We need the sampling needle of an HPLC autosampler. It enters vials through a pre-slit septum, draws up to 250 µL, then sits in a seat and carries the pump's flow at up to 340 bar.

At the top it goes 10.5 mm deep into a holder with a 10-32 coned port for 1/16 inch tube; the fitting's nut stands 8 mm below the holder. The seat is a 60° cone in PEEK that narrows to a 0.5 mm passage. A spring presses the needle into it with 34 N.

Heights count from the vial's inner floor. At the lowest stroke the point should be 3.5 mm up, and the nut must stay above a fixed guard whose top is at 38 mm. The guard's hole is 4 mm wide. Liquids are water, methanol and acetonitrile. Residue inside or outside spoils the next sample. Yearly need: 800.

Drawn 316 tube suits the liquids and already has the outside that a 1/16 inch ferrule grips, 1.6 mm. It is cut to length, and only taper and point are ground.

The length is a sum: 10.5 mm in the holder, 8 for the nut, 1.5 clear of the guard and 34.5 from there to the point, or 54.5 mm.

The point is a 60° cone like its seat, from 0.6 to 0.9 mm across. The small circle keeps the lifting force low: 0.636 mm² x 34 MPa = 22 N, against 34 N from the spring. A flat land is left round the 0.3 mm bore, so the edge isn't a knife that cuts septum or seat.

Above the point the needle widens gently to 1.6 mm over about 15 mm, which parts the slit little by little. At the 0.9 mm section 34 N gives 60 MPa. The straight, narrow bore holds under 4 µL and has no corner where sample could stay.

The part in build123d (millimetres):

```python
"""Needle. z runs up from the point, which at the lowest stroke is 3.5 mm above the vial's inner floor."""

from build123d import *

NEEDLE_BORE = 0.3
NEEDLE_L = 54.5
NEEDLE = [(0.3, 0), (0.45, 0.26), (0.8, 15), (0.8, NEEDLE_L)]  # pencil point of 60 degrees, like its seat; 340 bar lifts it with 22 N at most, its spring seats it with 34


def outline(points, r=0, corners=None):
    with BuildSketch() as shape:
        Polygon(*points, align=None)
        if r:
            fillet([shape.vertices().sort_by_distance((*points[k], 0))[0] for k in corners or range(len(points))], r)
    return shape.sketch


outside = NEEDLE
inside = NEEDLE_BORE

if not isinstance(inside, list):
    inside = [(inside / 2, outside[0][1]), (inside / 2, outside[-1][1])]
with BuildPart() as part:
    revolve(Plane.XZ * outline(outside + inside[::-1]), Axis.Z)

result = part.part
```
